A stabilised camera hangs below a drone's deck on four of these, and they keep rotor vibration out of the picture. With z = 0 on the upper face of the camera's carrier plate, the deck's lower face is at z = 6. Plate and deck are both 1.2 mm thick, and each has a 4.6 mm hole on the damper's axis. The hung mass is about 35 g in all. In hover the rotors turn about 80 times a second, and the suspension should resonate near 35 Hz. It must work from 0 to 40 °C, and go in by hand, without glue. Production uses 200,000 a year.

For 35 g to resonate at 35 Hz, the four together need 0.035 × (2π × 35)² = 1.7 N/mm, or about 0.4 N/mm each. The camera then sags 0.2 mm, and in theory about a quarter of the vibration at 80 Hz gets through.

A solid plug would be too stiff in so short a gap. The part is a hollow ball, 7.6 mm across with a 0.6 mm wall, in silicone of 30 Shore A, which changes little in stiffness between 0 and 40 °C. The frequency still has to be tested.

A neck at each end fills the 4.6 mm hole. Outside it a conical head, 5.7 mm across, snaps through, and a 6 mm collar bears on the near face.

The bore is open below and closed at the top. A pin pushed up it stretches the upper head thin enough to pass the deck. In the mould, a core pin forms the same bore, and the soft ball is stripped off it.

The part in CadQuery (millimetres):

```python
"""Damper."""

import math
import cadquery as cq

WALL = 1.2
MOUNT_T, DAMPER_L, DAMPER_NECK, DAMPER_HEAD, DAMPER_TIP = 1.2, 6, 4.6, 5.7, 1.5
DAMPER_D = 7.6
DAMPER_BALL_H = 4
DAMPER_WALL = 0.6
DAMPER_COLLAR = 0.5


def turned(profile):
    """The profile (r, z) turned about the z axis."""
    return cq.Workplane("XZ").polyline(profile).close().revolve(360, (0, 0), (0, 1))


def damper_body(inset=0):
    """Neck, ball and neck, without the heads; with an inset, the room inside them."""
    neck, middle, half = DAMPER_NECK / 2, DAMPER_L / 2, DAMPER_BALL_H / 2
    bulge, low, high = DAMPER_D / 2 - neck, -MOUNT_T - 4 * inset, DAMPER_L + WALL + inset
    r = (half ** 2 + bulge ** 2) / (2 * bulge)
    # half the height over which the ball stands out of the neck
    rise = math.sqrt((r - inset) ** 2 - (neck - inset - (DAMPER_D / 2 - r)) ** 2)
    return (
        cq.Workplane("XZ")
        .moveTo(0, low)
        .lineTo(neck - inset, low)
        .lineTo(neck - inset, middle - rise)
        .threePointArc((DAMPER_D / 2 - inset, middle), (neck - inset, middle + rise))
        .lineTo(neck - inset, high)
        .lineTo(0, high)
        .close()
        .revolve(360, (0, 0), (0, 1))
    )


def make_damper():
    """A hollow ball that stands from z = 0 to DAMPER_L, between the mount and the frame's deck. Its bore is open below: a pin in it stretches the upper head through the deck."""
    head, tip = DAMPER_HEAD / 2, DAMPER_NECK / 2 - 0.15
    damper = damper_body()
    for face, way, plate in ((0, -1, MOUNT_T), (DAMPER_L, 1, WALL)):
        collar = [(0, 0), (head + 0.15, 0), (head + 0.15, -DAMPER_COLLAR), (0, -DAMPER_COLLAR)]
        cone = [(0, plate), (head, plate), (head, plate + 0.4), (tip, plate + DAMPER_TIP), (0, plate + DAMPER_TIP)]
        for profile in (collar, cone):
            damper = damper.union(turned([(r, face + way * z) for r, z in profile]))
    return damper.cut(damper_body(DAMPER_WALL))


result = make_damper()
```
